A hopping robot's hip joints each have a free-turning side with a small ball bearing. This part is the fixed axle inside that bearing. Datum: the flat face it stands on, z outward along the axis; mm.

- The face has an M3 thread on the axis. An M3 × 8 button-head screw with a washer 7 across holds the axle down.
- Bearing: 6 bore, 10 outside, 3 wide, lying from z 1 to z 4. The inner ring is 7.6 across at its face; the outer ring begins at 7.8.
- The outer ring turns ±40° and must touch nothing that is fixed.
- Worst load: 105 N across the axis, at each landing.
- Dry indoor air. Two in each robot, so four a year.

The axle is small, loaded in bending and in need of a true bearing seat, so it is turned from 303 stainless steel, which needs no coating that would change the fit. Journal, shoulder and bore come from one chucking.

A shoulder 7.4 mm across and 1 mm thick sets the bearing's distance from the face. It supports the inner ring and stays 0.2 mm inside the outer one. The 6 mm journal is 3 mm long, the bearing's own width, so the washer lies over both and keeps the ring from sliding off.

The bore is 3.1 mm. With 0.05 mm round the M3 screw, the screw also centres the axle. The journal's wall is still 1.45 mm thick.

The model, in CadQuery:

```python
"""Idler stub. Axle of the idler's bearing."""

import cadquery as cq

EDGE = 0.3
HORN_GAP = 0.5
BEARING_ID = 6
BEARING_W = 3
BEARING_SEAT = 3.5
STUB_FLANGE_D = 7.4
STUB_BORE = 3.1
STUB_L = HORN_GAP + BEARING_SEAT

stub = (
    cq.Workplane("XY")
    .circle(STUB_FLANGE_D / 2)
    .extrude(STUB_L - BEARING_W)
    .union(cq.Workplane("XY").circle(BEARING_ID / 2).extrude(STUB_L))
    .faces(">Z")
    .edges()
    .chamfer(EDGE)
    .faces(">Z")
    .workplane(origin=(0, 0, STUB_L))
    .hole(STUB_BORE)
)

result = stub
```
